Task: connect a servo motor to the long shaft that turns a robot's tool flange. The two shafts are in line. All distances are from the motor's mounting face.

- Motor shaft: 14 mm, ending at 30; 5 mm key from 12 to 28, its top 9 mm from the axis.
- Driven shaft: 12 mm, starting at 31; 5 mm key from 33 to 49, its top also 9 mm from the axis. Both keys point the same way.
- The driven shaft has no bearing of its own at this end: the part carries it.
- The part must stay in place on the driven shaft, which can float about 1.5 mm forward. The motor must pull straight off for exchange.
- A tube round the driven shaft starts at 51.5 and turns at another speed. Keep clear of it.
- Room round the shafts: 50 mm across.
- Peak torque 4 N m, reversing; up to 2,700 rpm.
- Dry and closed in.
- One per robot, 1,500 robots a year.

With both shafts in line, no bearing on the driven shaft at this end and both keys pointing one way, a plain rigid sleeve does the job. It is cut from 24 mm bright C45 bar, so the outside needs no turning.

The sleeve is 39 mm long, from 10 to 49 mm, which stops 2.5 mm short of the turning tube, and still 1 mm short when the shaft floats forward. It is bored 14.02 for the first 21 mm and 12.02 for the rest, a close sliding fit on both shafts.

Because both key tops stand 9 mm from the axis, one straight keyway, 9.3 deep from the axis, serves both. It is broached through in a single pass and leaves 2.7 mm of wall behind its middle and 2.4 mm behind its corners.

At 4 N m the key force on the 12 mm shaft is about 670 N. The keyway in that shaft is 2 mm deep at its middle but only 1.45 mm at its sides, as the shaft is round. On 1.45 x 11 mm of key side this is 42 MPa, still low for steel.

One M5 set screw, opposite the keyway and halfway along the smaller bore, keeps the sleeve in place on the driven shaft. The motor side has none, so the motor slides off.

CAD program (CadQuery, mm):

```python
"""Motor coupling.

Z runs along the shafts from the sleeve's motor end, which lies 10 mm from the motor's mounting face.
In COUPLING, rear and shaft_end count from the robot's elbow axis, where that face is at -200.
"""

import cadquery as cq

LEAD_IN = 0.5
MEDIUM_KEY = dict(w=5, hub=2.3)
WRIST_MOTOR = dict(shaft=14)
SHAFTS = dict(flange=12)  # outside
COUPLING = dict(d=24, rear=-190, length=39, shaft_end=-169)

COUPLING_STEP = COUPLING["shaft_end"] - COUPLING["rear"]
COUPLING_SCREWS = dict(z=COUPLING["length"] - 9, d=5, depth=8.5, above=1)

# turned sleeve, with a lead-in on each open edge
motor_bore = cq.Workplane("XY").circle((WRIST_MOTOR["shaft"] + 0.02) / 2).extrude(COUPLING_STEP)
coupling = (
    cq.Workplane("XY")
    .circle(COUPLING["d"] / 2)
    .circle((SHAFTS["flange"] + 0.02) / 2)
    .extrude(COUPLING["length"])
    .cut(motor_bore)
    .faces("<Z or >Z")
    .edges()
    .chamfer(LEAD_IN)
)

# keyway
keyway = cq.Workplane("XY").box(
    WRIST_MOTOR["shaft"] / 2 + MEDIUM_KEY["hub"],
    MEDIUM_KEY["w"] + 0.02,
    COUPLING["length"],
    centered=(False, True, False),
)

# set screw threads
screw_holes = (
    cq.Workplane("YZ", origin=(-COUPLING["d"] / 2 - COUPLING_SCREWS["above"], 0, COUPLING_SCREWS["z"]))
    .circle(COUPLING_SCREWS["d"] / 2)
    .extrude(COUPLING_SCREWS["above"] + COUPLING_SCREWS["depth"])
)

result = coupling.cut(keyway).cut(screw_holes)
```
